The cage is the body of a pool robot's lift-out filter; 60,000 a year. Heights are from its foot, positions from its centre. It slides down between guides that leave 101 × 181 mm at the foot and flare outward from 4 mm up. Four flat mesh panels, 2.6 mm thick at the edge and 143 mm high, line its sides. Two are 159 mm wide at the foot and 165 at the top; the other two are 79 and 85. They slide in from above before a top frame is screwed down at 146 mm with 2.9 mm screws at (±51.5, ±91.5). A bottom door hinges on two 2.5 mm pins, fixed in the cage, at 55 mm to the rear and 4 mm up, 60 mm either side of the middle. Its strap clasps the front, 10 mm up. Water flows outward, and clogged mesh takes 6.5 kPa. The door holds 1 kg of wet debris.

The flow pushes the panels outward, so the cage stands outside them and they lean on it. A long panel takes about 6.5 kPa × 0.023 m² = 150 N. A short panel takes half as much, 76 N. If one corner post bears half of each over its 134 mm free height, the bending moments are 75 N × 134 mm / 8 = 1.26 N·m and 38 N × 134 mm / 8 = 0.64 N·m. Its 17 × 17 × 2 mm angle, rounded at the corner, bends along its weak diagonal, and the edge of one leg sees about 19 MPa. PP yields near 30 MPa and carries that, the more so as the rail and the frame take a share of the load, and it doesn't mind chlorine.

Everything between the posts is window, above a 12 mm rail at the foot. The windows are open at the top, and the frame closes them. A grooved sill holds the panels' lower edges, and small ribs locate them sideways.

The walls taper by 1.2 degrees, from 106 × 186 mm at the top to 100 × 180 at the foot. That frees the cage from the mould. The guides' flare frees it from them after the first few millimetres of lift. Hinge eyes at the rear grip the door's pins, and a ramped nose in front takes the clasp.

The model, in CadQuery:

```python
"""Basket cage. x runs to the rear and z up; the cage's centre is at x = 192, y = 0, and its foot at z = 30."""

from math import radians, tan
import cadquery as cq

WALL = 2.5
DRAFT = 0.6
PRESS = 0.04
SMALL = 2.9  # thread-forming screws
PILOT = {SMALL: 2.3}
BOSS = {SMALL: 6.6}
BASKET_X, BASKET_LONG, BASKET_HALF, BASKET_TAPER, BASKET_WALL = 192, 106, 93, 1.2, 2
CAGE_FOOT = 30
CAGE_TOP = 176
POST_WIDE, RAIL_HIGH, BASKET_SCREW = 17, 12, (51.5, 91.5)
DOOR_PIN = (BASKET_X + 55, 34)
PANEL_THICK = 2.6


def lean(height, draft=DRAFT):
    return abs(height) * tan(radians(draft))


def pairs(*places):
    return [(x, s * y) for x, y in places for s in (-1, 1)]


BASKET_SCREWS = pairs((BASKET_X - BASKET_SCREW[0], BASKET_SCREW[1]), (BASKET_X + BASKET_SCREW[0], BASKET_SCREW[1]))
CAGE_HIGH = CAGE_TOP - CAGE_FOOT
CAGE_LEAN = lean(CAGE_HIGH, BASKET_TAPER)
CAGE_SILL = CAGE_FOOT + WALL
CLASP_X = BASKET_X - BASKET_LONG / 2 + CAGE_LEAN


def block(start, end, draft=0.0, grow=0.0):
    """The basket's plan, moved outward by grow at start, drawn to end and narrowing on its way by the draft."""
    plan = (
        cq.Sketch()
        .rect(BASKET_LONG + 2 * grow, 2 * (BASKET_HALF + grow))
        .vertices()
        .fillet(max(9 + grow, 0.4))
    )
    return cq.Workplane("XY", origin=(BASKET_X, 0, start)).placeSketch(plan).extrude(end - start, taper=draft)


def at_screws(solid):
    """A copy of the solid at the top of each basket screw."""
    return (
        cq.Workplane("XY", origin=(0, 0, CAGE_TOP))
        .pushPoints(BASKET_SCREWS)
        .eachpoint(lambda loc: solid.moved(loc))
    )


def cone_down(d, long, draft):
    """A round of diameter d that narrows downward by the draft."""
    return cq.Solid.makeCone(d / 2, d / 2 - lean(long, draft), long, cq.Vector(0, 0, 0), cq.Vector(0, 0, -1))


def panel_half(long):
    """Half the width of a mesh panel at its foot."""
    return (BASKET_HALF if long else BASKET_LONG / 2) - CAGE_LEAN - 10.5


def cage_window(plane, half, middle):
    top, foot = half - POST_WIDE, half - POST_WIDE - CAGE_LEAN
    return (
        cq.Workplane(plane)
        .polyline([
            (middle - foot, CAGE_FOOT + RAIL_HIGH),
            (middle + foot, CAGE_FOOT + RAIL_HIGH),
            (middle + top, CAGE_TOP + 1),
            (middle - top, CAGE_TOP + 1),
        ])
        .close()
        .extrude(300, both=True)
        .edges("|X" if plane == "YZ" else "|Y")
        .edges("<Z")
        .fillet(3)
    )


cage = (
    block(CAGE_TOP, CAGE_FOOT, BASKET_TAPER)
    .union(at_screws(cone_down(BOSS[SMALL] + 2 * lean(11), 11, DRAFT)))
    .cut(block(CAGE_TOP + 1, CAGE_SILL, BASKET_TAPER, lean(1, BASKET_TAPER) - BASKET_WALL))
    .cut(cage_window("YZ", BASKET_HALF, 0))
    .cut(cage_window("XZ", BASKET_LONG / 2, BASKET_X))
)

# sill with a groove for the panels
lip = -CAGE_LEAN - BASKET_WALL - PANEL_THICK - 0.25
cage = (
    cage
    .union(block(CAGE_SILL, CAGE_SILL + 3, grow=lip))
    .cut(block(CAGE_SILL + 4, CAGE_FOOT - 1, 1, lip - 1.6))
)
stop_long = -CAGE_LEAN - lip - 0.5 + 2 * lean(10)
stop_thick = 1.4 + 2 * lean(10)
stop_in = (lip - CAGE_LEAN - 1.5) / 2
floor = cq.Workplane("XY", origin=(BASKET_X, 0, CAGE_SILL))
side_stops = (
    floor
    .rarray(BASKET_LONG + 2 * stop_in, 2 * (panel_half(True) + 1.2), 2, 2)
    .rect(stop_long, stop_thick)
    .extrude(10, taper=DRAFT)
)
end_stops = (
    floor
    .rarray(2 * (panel_half(False) + 1.2), 2 * (BASKET_HALF + stop_in), 2, 2)
    .rect(stop_thick, stop_long)
    .extrude(10, taper=DRAFT)
)
cage = cage.union(side_stops).union(end_stops)

# hinge eyes, and the nose for the door's clasp
x, z = DOOR_PIN
eye = (
    cq.Workplane("XY", origin=(x - 6, 62, z - 4))
    .box(9, 4, 7.5, centered=(False, True, False))
    .edges("|Y and >X")
    .fillet(2.5)
)
nose = (
    cq.Workplane("XZ")
    .polyline([
        (CLASP_X + 1, CAGE_FOOT + 5),
        (CLASP_X - 1.8, CAGE_FOOT + 9),
        (CLASP_X - 1.8, CAGE_FOOT + 10),
        (CLASP_X + 1, CAGE_FOOT + 10),
    ])
    .close()
    .extrude(5, both=True)
)
door_pin = cq.Workplane("XZ").pushPoints([DOOR_PIN]).circle((2.5 - PRESS) / 2).extrude(66, both=True)

# a screw's core hole, with its lead-in
cage = (
    cage
    .union(eye)
    .union(eye.translate((0, -124, 0)))
    .union(nose)
    .cut(at_screws(cone_down(PILOT[SMALL] + 0.1, 9, 0.55)))
    .cut(at_screws(cone_down(PILOT[SMALL] + 0.8, 0.6, 40)))
    .cut(door_pin)
)

result = cage
```
